- Closes the gap between an iron gear case and the light plastic cover in front of it, on a robot's shoulder.
- Both have the same outline: a line drawn tight round three circles. One has radius 192; two have radius 114 and lie 286 mm from its centre, 21.7° to either side of straight down.
- Heights from the case's back: the case ends at 46 mm and the cover begins at 48. From there the cover's side leans inward by 3°.
- Keeps dust and oil mist from the circuit boards behind the cover.
- Must come off by hand, without tools, whenever the cover is removed, and go back on.
- 2,000 a year.

A gap of 2 mm between a casting and a formed sheet won't be even, so a flexible piece laid over it does better than one fitted into it. An endless band needs no screws: it grips by being slightly too small.

The band is 22 mm wide and 4 mm thick. It covers the last 4 mm of the case and the first 16 mm of the cover. Its inside follows the common outline and narrows toward the cover, as the cover itself does. It is moulded to 0.97 of that outline, which makes it 3% shorter than its seat: 51 mm in a length of 1,707. Moulded rubber can come out 1% too long, which is 17 mm, and 34 mm of stretch are then left. An inside only 0.45 mm smaller all round would stretch the band by 2π × 0.45 = 2.8 mm, under 0.2%, and a long one would hang loose and let dust in. With about 4 MPa for the rubber's modulus, the stretch takes a pull of 0.03 × 4 × 22 × 4 = 11 N, so the band still comes off by hand. The model shows it as moulded, before it is stretched.

NBR stands the oil mist. The band is pressed in a two-part mould to its finished outline, so it has no joint that could open. The outer edge on the cover's side is rounded by 2 mm.

The part in build123d (millimetres):

```python
"""Rim band. Stretched over the gap between gear case and shoulder cover."""

import math
from build123d import *

MOTOR_OFFSET = 286
CASE_LEAN = 21.7
CASE_R = 192
CORNER_R = 114
BAND, BAND_T = (42, 64), 4
BAND_SCALE = 0.97  # moulded 3% shorter than its seat, so that it grips
TOP = Plane.XY


def polar(r, angle, about=(0, 0)):
    return about[0] + r * math.cos(math.radians(angle)), about[1] + r * math.sin(math.radians(angle))


def bearing_of(a, b):
    return math.degrees(math.atan2(b[1] - a[1], b[0] - a[0]))


def grown(circles, by):
    return [(x, y, r + by) for x, y, r in circles]


def tangents(circles):
    """For each circle, the angles at which the band meets it and leaves it."""
    leaves = [bearing_of(a, b) - math.degrees(math.acos((a[2] - b[2]) / math.dist(a[:2], b[:2]))) for a, b in zip(circles, circles[1:] + circles[:1])]
    return [(a, a + ((b - a) % 360 if c[2] > 0 else -((a - b) % 360))) for c, a, b in zip(circles, leaves[-1:] + leaves, leaves)]


def outline(circles):
    if len(circles) == 1:
        return Wire.make_circle(circles[0][2], Plane(origin=circles[0][:2]))
    arcs = [[polar(c[2], angle, c) for angle in (a, (a + b) / 2, b)] for c, (a, b) in zip(circles, tangents(circles))]
    return Wire([edge for arc, after in zip(arcs, arcs[1:] + arcs[:1]) for edge in (Edge.make_three_point_arc(*arc), Edge.make_line(arc[2], after[0]))])


def lofted(plane, rows, edge=0, ruled=True):
    """A body through rows (height, outline); edge rounds the last one."""
    body = Solid.make_loft([plane.offset(height) * outline(circles) for height, circles in rows], ruled)
    if edge:
        body = body.fillet(edge, [e for e in body.edges() if abs(plane.to_local_coords(e @ 0.5).Z - rows[-1][0]) < 0.001])
    return body


def remove(*bodies):
    add(list(bodies), mode=Mode.SUBTRACT)


def pear(top=CASE_R, idle=CORNER_R, motor=CORNER_R):
    return [(0, 0, top), (*polar(MOTOR_OFFSET, -90 - CASE_LEAN), idle), (*polar(MOTOR_OFFSET, CASE_LEAN - 90), motor)]


def band_body(thickness, low=BAND[0], high=BAND[1]):
    """The band as moulded, before it is stretched."""
    moulded = [(BAND_SCALE * x, BAND_SCALE * y, BAND_SCALE * r) for x, y, r in pear()]
    return lofted(TOP, [(height, grown(moulded, thickness - (height - BAND[0]) / 30)) for height in (low, high)])


with BuildPart() as piece:
    add(band_body(BAND_T))
    fillet(piece.edges().group_by(Axis.Z)[-1], 2)
    remove(band_body(0))

result = piece.part
```
